The fingers pull up on this part of a luggage scale, and it carries the rest. Measure from the hook's axis and the underside of a steel load plate. The plate lies from x = -14 to 43.5, is held by 2.2 mm tapping screws at x = -10 and 39.5, and brings 490 N down on the axis (588 N in overload). Two M4 screw heads, 8 mm across and 3.1 mm high, hang under it at x = 20.5 and 31.5. A 3.6 mm hook stem swings 1.6 degrees about a point 14.2 mm up, passes between the fingers and bends aside 21 mm down. A cover, 140 x 32 mm outside and 1.6 mm thick, closes top and ends. Its crown is 23.9 mm up, and 2.2 mm tapping screws at x = ±63.5 hold it by bosses that end 4.1 mm down. A key presses the circuit board, whose underside is 14.7 mm up, at x = -23.5. At x = -50.5 a battery drawer 9.2 mm long enters from below; its barbs reach 14.35 mm from the middle, 11.6 mm up. Two upright fins on its -x side, with outer faces 9.7 mm from the middle, need guides, and their feet need a stop 0.1 mm down. Turned round, the drawer must not go in. Two battery contacts hang from the board, with their backs 4.4 mm to each side of x = -50.5, and need ribs behind them. Moulds may have no slides. Yearly need: 300,000.

Bag load goes from plate to fingers, so the seats stand right over the grip: a collar round the hook's passage, and cross ribs on both sides of it. The collar alone, 11.4 mm outside and 8.4 mm inside, would carry 490 / 47 = 10.4 MPa, and 588 / 47 = 12.5 MPa in overload, which ABS bears.

The part is injection moulded as a trough with 1.8 mm walls, 1 degree of draft and 11 mm corners that suit the fingers. Cross ribs are 1.1 mm thick at the top, to limit sink marks. The neck tapers from 13 mm to 10.4 mm, to fit between two fingers, and blends into the trough with a 2.5 mm radius. Its bore is 7.6 mm at the mouth, 2 mm clear of the straight stem all round.

The battery opening is a notch 9.6 mm long through both sides and the bottom, so the mould forms it in a straight pull. Ledges inside hold the drawer's barbs. One cross wall ends 0.2 mm below the board, under the key, and backs it.

The model, in CadQuery:

```python
"""Lower shell. The trough with its neck. Fingers bear on it at both sides of the neck, right under the plate's seats.
Heights count from the crown of the cover, 23.9 above the underside of the load plate."""

from math import radians, tan
import cadquery as cq

LENGTH, WIDTH, END_Z = 140, 32, -36
CROWN_R = 830
END_R = 30
END_LEAN = 2
EDGE_R = 0.6
SHELL_W, BELLY_Z, BELLY_R, ARCH_R = 31.4, -30.5, 11, 500
NECK_Z, NECK_TIP_D, NECK_ROOT_D = -46, 10.4, 13
COVER_WALL, WALL, RIB, DRAFT, CORE_DRAFT = 1.6, 1.8, 1.1, 1, 0.6
NECK_BORE, NECK_BLEND, COLLAR_D = 7.6, 2.5, 11.4
CASE_SCREWS, PILLAR_D, PILLAR_Z, HEAD_Z = [(-63.5, 0), (63.5, 0)], 7, -28, -29.6
BOSS_D, PILOT_D, CLEAR_D, HEAD_BORE = 4.6, 1.75, 2.5, 4.6  # for 2.2 tapping screws
PLAY = 0.2
PAD_X = -23.5
LCD_T = 2
LCD_Z = -4.7
GUIDE_T = 1.2
GUIDE_GAP = 0.3
BOARD_T = 1
BOARD_TOP = LCD_Z - LCD_T - GUIDE_GAP - GUIDE_T
BOARD_Z = BOARD_TOP - BOARD_T
BAY_X = -50.5
BAY_L = 9.6
BAY_TOP = -17.5
EAR_R = 2
CELL_PLAY = 0.15
CATCH_Y = 13.5
CATCH_Z = -12.5
BARB = 0.85
CHUTE_L, CHUTE_TOP, RAIL_Z, RAIL_X, RAIL_W = 10.1, -10, -24, 3.4, 1.3
FIN_Y = 9.7
FIN_T = 1.2
CONTACT_T = 0.25
CONTACT_X = 4.3
PLATE_Z = -23.9
PLATE_SCREWS = [(-10, 0), (39.5, 0)]
RIBS_X = (0, 14, *(x for x, _ in PLATE_SCREWS))


def up(z):
    """A workplane at height z that faces up."""
    return cq.Workplane("XY", origin=(0, 0, z))


def down(z):
    """A workplane at height z that faces down, with x kept."""
    return cq.Workplane(cq.Plane((0, 0, z), (1, 0, 0), (0, 0, -1)))


def arch(inset=0):
    """All that lies under the cover's outer face, or under a face inset from it."""
    end_x, low = LENGTH / 2 - inset, END_Z - 24
    foot = end_x + 24 * tan(radians(END_LEAN))
    head = foot - 70 * tan(radians(END_LEAN))
    crown = cq.Workplane("XZ").center(0, -CROWN_R).circle(CROWN_R - inset).extrude(WIDTH, both=True)
    return (
        cq.Workplane("XZ")
        .polyline([(-foot, low), (foot, low), (head, low + 70), (-head, low + 70)])
        .close()
        .extrude(WIDTH, both=True)
        .intersect(crown)
        .edges("|Y")
        .edges(">Z")
        .fillet(END_R - inset)
    )


def trough(width, bottom, radius, lean=DRAFT):
    """A U with leaning sides, as wide as given at the crown's height."""
    half = [(width / 2 + z * tan(radians(lean)), z) for z in (bottom, 5)]
    points = [*half, *[(-y, z) for y, z in half[::-1]]]
    return cq.Sketch().polygon([*points, points[0]]).vertices("<Y").fillet(radius).reset()


def belly(inset=0):
    """The shell's trough, which arches down toward both ends."""
    axis_z = BELLY_Z - ARCH_R
    return (
        cq.Workplane("YZ")
        .placeSketch(trough(SHELL_W - 2 * inset, BELLY_Z + inset, BELLY_R - inset))
        .revolve(20, (0, axis_z), (1, axis_z))
        .rotate((0, 0, axis_z), (0, 1, axis_z), -10)
    )


def neck_bore():
    return up(NECK_Z).circle(NECK_BORE / 2).extrude(PLATE_Z - NECK_Z, taper=-DRAFT)


def battery_bay():
    top = BAY_L / 2
    foot = top + 20 * tan(radians(DRAFT))
    return (
        cq.Workplane("XZ", origin=(BAY_X, 0, BAY_TOP))
        .polyline([(-foot, -20), (foot, -20), (top, 0), (-top, 0)])
        .close()
        .extrude(WIDTH, both=True)
        .edges("|Y")
        .edges(">Z")
        .fillet(EAR_R)
    )


# seats of the load plate
collar = down(PLATE_Z).circle(COLLAR_D / 2).extrude(10, taper=-DRAFT)
bosses = down(PLATE_Z).pushPoints(PLATE_SCREWS).circle(BOSS_D / 2).extrude(10, taper=-DRAFT)
ribs = down(PLATE_Z).pushPoints([(x, 0) for x in RIBS_X]).rect(RIB, WIDTH).extrude(10, taper=-DRAFT)
# wall that backs the board under the key
board_wall = down(BOARD_Z - PLAY).center(PAD_X, 0).rect(RIB, WIDTH).extrude(25, taper=-CORE_DRAFT)
# chute for the battery drawer
chute = (
    down(CHUTE_TOP)
    .pushPoints([(BAY_X + side * (CHUTE_L + RIB) / 2, 0) for side in (-1, 1)])
    .rect(RIB, WIDTH)
    .extrude(25, taper=-CORE_DRAFT)
)
pillars = down(PILLAR_Z).pushPoints(CASE_SCREWS).circle(PILLAR_D / 2).extrude(8, taper=-DRAFT)
inside = (
    ribs.union(collar)
    .union(bosses)
    .union(board_wall)
    .union(chute)
    .union(pillars)
    .intersect(belly(WALL / 2))
)

neck = cq.Workplane(
    obj=cq.Solid.makeCone(
        NECK_TIP_D / 2, NECK_ROOT_D / 2, BELLY_Z + WALL - NECK_Z, cq.Vector(0, 0, NECK_Z), cq.Vector(0, 0, 1)
    )
)
neck_root = cq.selectors.BoxSelector(
    (-NECK_ROOT_D, -NECK_ROOT_D, BELLY_Z - 1), (NECK_ROOT_D, NECK_ROOT_D, BELLY_Z + 1), boundingbox=True
)
shell = (
    belly()
    .union(neck)
    .edges(neck_root)
    .fillet(NECK_BLEND)
    .edges("<Z")
    .fillet(EDGE_R)
    .cut(belly(WALL))
    .union(inside)
    .intersect(arch(COVER_WALL))
    .cut(neck_bore())
    .cut(battery_bay())
)

for side, reach, y in (
    (-1, RAIL_X, FIN_Y + CELL_PLAY + RAIL_W / 2),  # rails that guide and stop the drawer's fins
    (1, RAIL_X, FIN_Y - FIN_T / 2),  # ribs that bar the fins if it is turned round
    *[(side, CONTACT_X + CONTACT_T / 2, 0) for side in (-1, 1)],  # ribs behind the contacts
):
    length = (CHUTE_L + RIB) / 2 - reach
    shell = shell.union(
        up(RAIL_Z)
        .pushPoints([(BAY_X + side * (reach + length / 2), at) for at in sorted({-y, y})])
        .rect(length, RAIL_W)
        .extrude(CHUTE_TOP - RAIL_Z, taper=CORE_DRAFT)
    )

# ledges for the catches
flare = -CATCH_Z * tan(radians(DRAFT))
ledges = (
    down(0)
    .center(BAY_X, 0)
    .rect(BAY_L + 2 * flare, 2 * (CATCH_Y + BARB + PLAY / 2 + flare))
    .extrude(-CATCH_Z, taper=DRAFT)
)
pilots = down(PLATE_Z).pushPoints(PLATE_SCREWS).circle(PILOT_D / 2).extrude(5.6, taper=CORE_DRAFT)
clearances = down(PILLAR_Z).pushPoints(CASE_SCREWS).circle(CLEAR_D / 2).extrude(3)
head_bores = down(HEAD_Z).pushPoints(CASE_SCREWS).circle(HEAD_BORE / 2).extrude(8, taper=-DRAFT)
shell = shell.cut(ledges).cut(pilots).cut(clearances).cut(head_bores)

result = shell
```
